- Closes the open front end of a robot's base housing, which hangs from a ceiling frame. Keeps fingers and dust away from a belt drive.
- The housing's end face is a flat U, 171 mm wide, with 12 mm radii at its lower corners. Its side walls are at least 12 mm thick.
- The walls carry six M4 threads. From the housing's middle and underside they lie at ±78.5 mm, at heights of 16, 77 and 138 mm.
- The ceiling is at 149 mm. A lid between the walls has its upper face at 145 mm, and its front edge should be covered too.
- No working load, but knocks and frequent cleaning: the robots are rented out and change site often. It comes off for service.
- 200 a year.

The end face is flat and the cover carries nothing, so a flat sheet does. I cut it by laser from 1.52 mm stainless 304 and tumble it: no tool to pay for, and no paint to chip when the robot is knocked or wiped down.

The outline is 170 mm wide and starts 0.5 mm above the housing's underside. That keeps its edge 0.5 mm inside the housing all round the U, where it cannot catch. The lower corners follow at R11.5. The top ends at 145 mm, level with the lid: it hides the lid's edge and stays 4 mm off the ceiling.

Six 4.5 mm holes match the M4 threads and leave 0.25 mm of play all round. The holes sit 6.5 mm from the side edges, over the solid walls, so the screws press the sheet flat instead of bowing it.

The model, in build123d:

```python
"""Front cover, laid flat: x from the housing's middle, y up from its underside, z outward from its end face."""

from build123d import *

CLEAR = {3: 3.4, 4: 4.5, 5: 5.5, 6: 6.6, 8: 9.0}
BASE_H = 149
COVER_T = 1.52
WALL_OUT = 85.5
BASE_R = 12
TOP_STEP = 4
END_SCREWS = [(side * 78.5, z) for z in (16, 77, 138) for side in (1, -1)]


def end_plan():
    top, inset = BASE_H - TOP_STEP, 0.5
    with BuildSketch() as sketch:
        Polygon((WALL_OUT - inset, inset), (WALL_OUT - inset, top), (inset - WALL_OUT, top), (inset - WALL_OUT, inset), align=None)
        fillet(sketch.vertices().group_by(Axis.Y)[0], BASE_R - inset)
        fillet(sketch.vertices().group_by(Axis.Y)[-1], 3)
        with Locations(*END_SCREWS):
            Circle(CLEAR[4] / 2, mode=Mode.SUBTRACT)
    return sketch.sketch


with BuildPart() as cover:
    extrude(end_plan(), amount=COVER_T, dir=(0, 0, 1))

result = cover.part
```
